A carbon heel spring ends in a pocket of a prosthetic foot's elastic sole, and a filler is needed between the two, 1,000 a year. The leaf lies on the pocket's floor; its end is 3.5 mm thick and 30 mm wide, curved at 48 mm radius with 6 mm corners, and bevelled underneath by 2.5 mm at 45 degrees. Forward it widens, to 36 mm at 31 mm from the end, and from 2.3 mm on its top curves up at 60 mm radius to a slope of 8 degrees. Measured from the leaf's end, the pocket's rear wall is 0.8 mm behind; the pocket is 38.5 mm wide with 9 mm corners and a 3.5 mm root, and its ceiling is 6 mm high at the wall, which it meets in a 1.8 mm round, rises 11 degrees forward and stops 4.5 mm ahead of the wall. The sole yields at 27 MPa and pulls forward with 2.1 kN at each step and twice that at the rated load, while a heel strike pushes up with 1,470 N at each step and 2,940 N at the rated load.

The bevel leaves the leaf's end an upright face only 1 mm high. At the rated load this alone would press on the sole with 4,200 / (30 × 1) = 140 MPa. A nose 37.9 mm wide and about 5.5 mm high brings that down to 20 MPa, below yield. The leaf in turn presses on the nose with its upright face and with 1.5 mm of the bevel, which a hook fills, so with 4,200 / (30 × 2.5) = 56 MPa. The nose must not give way itself, so I mould it in glass-filled nylon, which bears about 100 MPa even when moist.

The nose is 1.3 mm thick behind the leaf where the gap is 0.8 mm, and the difference keeps the sole taut. Its outside follows the pocket's round root, corners and ceiling, with 0.2 mm of squeeze at the top.

Glue alone would be loaded in peel by the upward strike. The nose therefore hooks 1.5 mm under the leaf's bevel, so the strike presses the cap onto the leaf and the bond only keeps it in place. A tongue reaches forward over the leaf for more bond area. It is 1.5 mm thick at its root and, because the leaf's top rises under it, 1.3 mm at the middle of its front edge and 0.9 mm at its front corners. The inside is open to the front, where the mould's core draws out.

The model, in build123d:

```python
"""Heel cap. The origin lies on the pocket's floor, 3.2 mm ahead of the middle of the leaf's end; +Y points to the rear and +Z up."""

from math import acos, cos, radians, sin, sqrt, tan
from build123d import *

SLOPE = 12                  # of the heel spring's front end
MIDFOOT_AT = (100.5, 14.2)  # y, z of the heel spring's upper front edge
LEAF_W = 36
CORNER_R = 2                # at the heel spring's front end, in plan
HEEL_T, HEEL_ARCH_R, HEEL_BACK_R = 6.5, 50, 60
FALL_AT, FALL_ANGLE = (175, 18.3), 14
FALL_T, FALL_TAPER, HEEL_BELLY_R = 5.4, 1, 70
HEEL_NOSE_R = 1.5   # of the heel spring's lower front edge, because the taut sole rises toward it under load
HEEL_END_AT, HEEL_END_T, HEEL_END_ANGLE = (213.5, 5.6), 3.5, 6
HEEL_END_R, HEEL_CORNER_R = 45, 6
HEEL_OVER, HEEL_BEVEL = 3.2, 2.5                                 # it runs on under the lip, and its 45 degree bevel takes the heel strike
HEEL_END_W, HEEL_TAPER_L = 30, 28                                # it narrows to clear the round root of the sole's rim
MID_X, MID_Y = 8, 11
SLEEVE_HOLE = 9
WELL_W = 38.5
LIP = 0.5
LIP_ANGLE = 11
POCKET_PLAY = 0.3
SEAT_L, SEAT_R, SEAT_CORNER_R, LIP_R = 7, 3.5, 9, 1.8
HEEL_CAP_NOSE, HEEL_CAP_T, HEEL_CAP_TONGUE = 4, 2.5, 1.6
HEEL_CAP_STEP, HEEL_CAP_END, HEEL_CAP_FOOT = 2, 5, 0.5
HOOK_LAND = 0.5   # the heel cap hooks under the leaf's bevel and ends in this land; the heel strike presses it on
CAP_PRELOAD, CAP_SQUEEZE = 0.5, 0.2   # oversize at the nose, which keeps the sole taut, and under the ceiling
MIDFOOT = Location((0, *MIDFOOT_AT), (SLOPE, 0, 0))
HEEL_SEAT = Location((0, *HEEL_END_AT), (-HEEL_END_ANGLE, 0, 0))


def way(angle):
    return Vector(cos(radians(angle)), sin(radians(angle)))


def beside(line, distance):
    """The parallel, so far to the left."""
    return Vector(line[0]) + way(line[1] + 90) * distance, line[1]


def meet(a, b):
    across = way(b[1] + 90)
    return Vector(a[0]) + way(a[1]) * ((Vector(b[0]) - Vector(a[0])).dot(across) / way(a[1]).dot(across))


def corner(a, b, radius=0):
    point = meet(a, b)
    return point.X, point.Y, radius


def corners(*sides):
    """Corners (x, y, radius) of a closed outline, from its sides: (line, radius at its end)."""
    return [corner(a, b, r) for (a, r), (b, _) in zip(sides, sides[1:] + sides[:1])]


def both_sides(half):
    return half + [(-x, y, r) for x, y, r in reversed(half) if x]


def rounded(points):
    """For each corner (x, y, radius): the start, middle, end and centre of its arc."""
    arcs = []
    for k, (x, y, r) in enumerate(points):
        p = Vector(x, y)
        if not r:
            arcs.append((p, None, p, None))
            continue
        a, b = ((Vector(q[:2]) - p).normalized() for q in (points[k - 1], points[(k + 1) % len(points)]))
        half, inward = acos(a.dot(b)) / 2, (a + b).normalized()
        centre = p + inward * (r / sin(half))
        arcs.append((p + a * (r / tan(half)), centre - inward * r, p + b * (r / tan(half)), centre))
    return arcs


def path(points, close=False):
    """Lines and arcs through corners (x, y, radius)."""
    arcs, edges = rounded(points), []
    for (start, middle, end, _), following in zip(arcs, arcs[1:] + arcs[:close]):
        if middle is not None:
            edges.append(Edge.make_three_point_arc(start, middle, end))
        edges.append(Edge.make_line(end, following[0]))
    return edges


def outline(points, plane=Plane.XY):
    """The face inside corners (x, y, radius)."""
    area = sum(a[0] * b[1] - a[1] * b[0] for a, b in zip(points, points[1:] + points[:1]))
    return plane * Face(Wire(path(points if area > 0 else points[::-1], close=True)))


JOINT, JOINT_END = (MIDFOOT_AT, SLOPE), (MIDFOOT_AT, SLOPE + 90)
FALL = (FALL_AT, -FALL_ANGLE)
FALL_UNDER = (beside(FALL, -FALL_T)[0], FALL_TAPER - FALL_ANGLE)
HEEL_END = (HEEL_END_AT, -HEEL_END_ANGLE)
HEEL_STOCK = beside((HEEL_END_AT, 90 - HEEL_END_ANGLE), -HEEL_OVER - 1)
HEEL_PROFILE = corners(
    (JOINT_END, 0), (JOINT, HEEL_ARCH_R), (FALL, HEEL_BACK_R), (beside(HEEL_END, HEEL_END_T), 0), (HEEL_STOCK, 0),
    (HEEL_END, HEEL_BACK_R), (FALL_UNDER, HEEL_BELLY_R), (beside(JOINT, -HEEL_T), HEEL_NOSE_R))


def heel_plan(grow, width, radius, length=150, plane=Plane.XY, flare=0):
    """The heel spring's end in plan, or what is parallel to it, with the middle of its rear edge so far (grow) behind the origin; toward the front it widens by flare a side."""
    y = sqrt((HEEL_END_R + grow) ** 2 - (width / 2) ** 2) - HEEL_END_R
    ends = [(-width / 2, y), (-width / 2 - flare, -length), (width / 2 + flare, -length), (width / 2, y)]
    face = Face(Wire([*Wire.make_polygon(ends, close=False).edges(), Edge.make_three_point_arc(ends[-1], (0, grow), ends[0])]))
    return plane * face.fillet_2d(radius, face.vertices().group_by(Axis.Y)[-1])


def heel_end(plane=Plane.XY):
    """The heel spring's tapered end, with its edges run on past the leaf's width."""
    end = HEEL_END_R - sqrt((HEEL_END_R + HEEL_OVER) ** 2 - (HEEL_END_W / 2) ** 2)
    return heel_plan(HEEL_OVER, HEEL_END_W, HEEL_CORNER_R, 150, plane, (LEAF_W - HEEL_END_W) / 2 * (150 - end) / (HEEL_TAPER_L - end))


def make_heel_spring():
    bevel = HEEL_SEAT * heel_ring([(HEEL_OVER - HEEL_BEVEL - 1, -1), (HEEL_OVER + 1, -1), (HEEL_OVER + 1, HEEL_BEVEL + 1)])
    with BuildPart() as leaf:
        extrude(outline(HEEL_PROFILE, Plane.YZ), LEAF_W / 2, both=True)
        extrude(heel_end(Plane(HEEL_SEAT)), 40, both=True, mode=Mode.INTERSECT)
        add(bevel, mode=Mode.SUBTRACT)
        extrude(outline(both_sides([(LEAF_W / 2, 150, 0), (LEAF_W / 2, 0, CORNER_R)]), Plane(MIDFOOT)), 40, both=True, mode=Mode.INTERSECT)
        with Locations(*[MIDFOOT * Pos(x, MID_Y, 0) for x in (MID_X, -MID_X)]):
            Hole(SLEEVE_HOLE / 2, HEEL_T + 1)
    return leaf.part


def heel_ring(section):
    """A section (y, z), swept along the heel spring's rear edge."""
    axis = Axis((0, -HEEL_END_R, 0), (0, 0, 1))
    return Solid.revolve(outline([(*p, 0) for p in section], Plane.YZ).rotate(axis, -40), 80, axis)


def lip_z(y):
    """Height of the heel pocket's ceiling over its seat."""
    return HEEL_END_T + HEEL_CAP_T + (HEEL_CAP_NOSE - y) * tan(radians(LIP_ANGLE))


def under_lip(nose, width, squeeze=0):
    """The round-edged shape of the heel pocket and of the cap that fills it, cut off square in front."""
    front, rear = -SEAT_L - 1, nose + 2
    with BuildPart() as room:
        extrude(heel_plan(nose, width, SEAT_CORNER_R, -front), 12)
        fillet(room.edges().group_by(Axis.Z)[0].sort_by(Axis.Y)[1:], SEAT_R)
        add(heel_ring([(rear, lip_z(rear) + squeeze), (rear, 20), (front - 1, 20), (front - 1, lip_z(front - 1) + squeeze)]), mode=Mode.SUBTRACT)
        fillet(room.edges(Select.NEW).sort_by(Axis.Y)[1:], LIP_R)
    return room.part


HEEL_CAP_SECTION = [(-HEEL_CAP_END, HEEL_CAP_FOOT), (10, HEEL_CAP_FOOT), (10, 10), (1, lip_z(-LIP) + 1.5), (-HEEL_CAP_STEP, lip_z(-LIP) - 1),
                    (-HEEL_CAP_STEP - 0.3, HEEL_END_T + HEEL_CAP_TONGUE), (-HEEL_CAP_END, HEEL_END_T + HEEL_CAP_TONGUE)]


def heel_cap_mouth():
    """The room in the heel cap: the leaf's end, and all under it ahead of the hook."""
    leaf, top = HEEL_SEAT.inverse() * make_heel_spring(), HEEL_CAP_FOOT + HOOK_LAND
    hook = HEEL_OVER - HEEL_BEVEL + top
    with BuildPart() as mouth:
        extrude(heel_end(), HEEL_END_T, both=True)
        add(heel_ring([(hook, top), (-SEAT_L, top), (-SEAT_L, -1), (hook, -1)]), mode=Mode.INTERSECT)
        add(leaf)
    return mouth.part


nose, mouth = under_lip(HEEL_CAP_NOSE + CAP_PRELOAD, WELL_W - 2 * POCKET_PLAY, CAP_SQUEEZE), heel_cap_mouth()
with BuildPart() as cap:
    add(nose)
    add(heel_ring(HEEL_CAP_SECTION), mode=Mode.INTERSECT)
    add(mouth, mode=Mode.SUBTRACT)

result = cap.part
```
